Four M3 button screws hold a robot's thumb to its servo, and small children must neither see nor reach them. They stand on a 14 mm circle in the floor of a round recess, 23.4 mm across and 1 mm deep, in the flat end of a 35 mm nylon hub. The heads are 5.7 mm across and rise 1.65 mm from that floor, so they stand proud of the hub's end. The cover turns with the thumb, carries no load but a child's fingers, and comes off only for a repair, which must leave the thumb unharmed. Make 20 a year.

The cover is rarely opened, so it is bonded on and has no screws or snaps of its own. For a repair it is prised off and replaced, which a small PA12 print allows. Rim and hub are flush, and the 0.1 mm joint between them lets no tool in, so the rim's underside has a notch for a screwdriver, 6 mm wide, 1 mm high and 3 mm deep from the edge. It ends 2.9 mm short of the spigot, so the screws stay out of sight and reach, and it is turned away from the palm when the cover is bonded on, as the hand leaves no room for the tool on the other side. The adhesive is a soft silicone, which tears before the nylon does, and is kept out of the notch. A blade 4 mm wide and 0.8 mm thick goes in and is turned, not levered over the hub's edge, which shows; it then bears on the hub's end, which the next cover hides.

It is a disc of the hub's own 35 mm, with a spigot of 23.2 mm that centres it in the recess and leaves 0.1 mm a side for the adhesive. The cavity inside is 20.2 mm across. The screw heads reach 7 + 2.85 = 9.85 mm from the axis, against its 10.1 mm radius. From the recess's floor to the roof there are 2.5 mm, so the 1.65 mm heads stay clear.

The roof is 1.5 mm thick and the rim 2.9 mm, or 1.9 mm over the notch. The outer edge is rounded by 2 mm, as children touch it. A ring 0.6 mm wide and deep is sunk into the face.

The part in build123d (millimetres):

```python
"""Thumb lid. It is bonded over the thumb's screws with a soft silicone; for a repair it is prised off and replaced.
z = 0 is the middle of the thumb's servo, and z points out of the hub: the recess's floor is at 21.6, and the hub's end at 22.6."""

from build123d import *

THUMB, THUMB_TAIL = Vector(30, 0, -90), 27  # the thumb's axis, from the wrist, and how far its servo's tail points below the palm's level
SEAM = 0.6
THUMB_R = 17.5
THUMB_RING_R = 13.5
HORN_FACE = 18.6
CUT = Mode.SUBTRACT
X, Y, Z = Vector(1, 0, 0), Vector(0, 1, 0), Vector(0, 0, 1)


def spun(face, axis=Axis.Z, start=90):
    """A face turned all round; start puts the surface's own seam out of the way."""
    return Solid.revolve(face, 360, axis).rotate(axis, start)


def turned(points):
    """A body about z from its (radius, z) corners."""
    return spun(Face(Wire.make_polygon([(r, 0, z) for r, z in points])))


def facing(at, way, x=None):
    """The place whose z points that way."""
    way = Vector(way)
    return Plane(Vector(at), x_dir=x or (X if abs(way.X) < 0.5 else Y), z_dir=way).location


THUMB_WEB = 3
THUMB_FRONT = 24
THUMB_LID = 3
THUMB_SERVO = Pos(THUMB) * Rot(0, -THUMB_TAIL, 0) * facing(Y * (HORN_FACE + THUMB_WEB + THUMB_LID + 1 - THUMB_FRONT), -Y, Z)
LID_SPIGOT = (20.4, 23.4)
LID_NOTCH = (6, 1, 3)  # width, height and depth of the notch for the screwdriver that prises it off

(inner, outer), low, top = (d / 2 - 0.1 for d in LID_SPIGOT), HORN_FACE + THUMB_WEB + 0.1, THUMB_FRONT + THUMB_SERVO.position.Y
seat = top - THUMB_LID + 0.1
with BuildPart() as lid:
    add(turned([(inner, low), (outer, low), (outer, seat), (THUMB_R, seat), (THUMB_R, top), (0, top), (0, top - 1.5), (inner, top - 1.5)]))
    fillet(lid.edges().group_by(Axis.Z)[-1], 2)
    with BuildSketch(Plane.XY.offset(top)):
        Circle(THUMB_RING_R)
        Circle(THUMB_RING_R - SEAM, mode=CUT)
    extrude(amount=-SEAM, mode=CUT)
    width, height, depth = LID_NOTCH
    with BuildSketch(Plane.XY.offset(seat)):
        with Locations((0, -THUMB_R)):  # -y points away from the palm
            Rectangle(width, 2 * depth)
    extrude(amount=height, mode=CUT)

result = lid.part
```
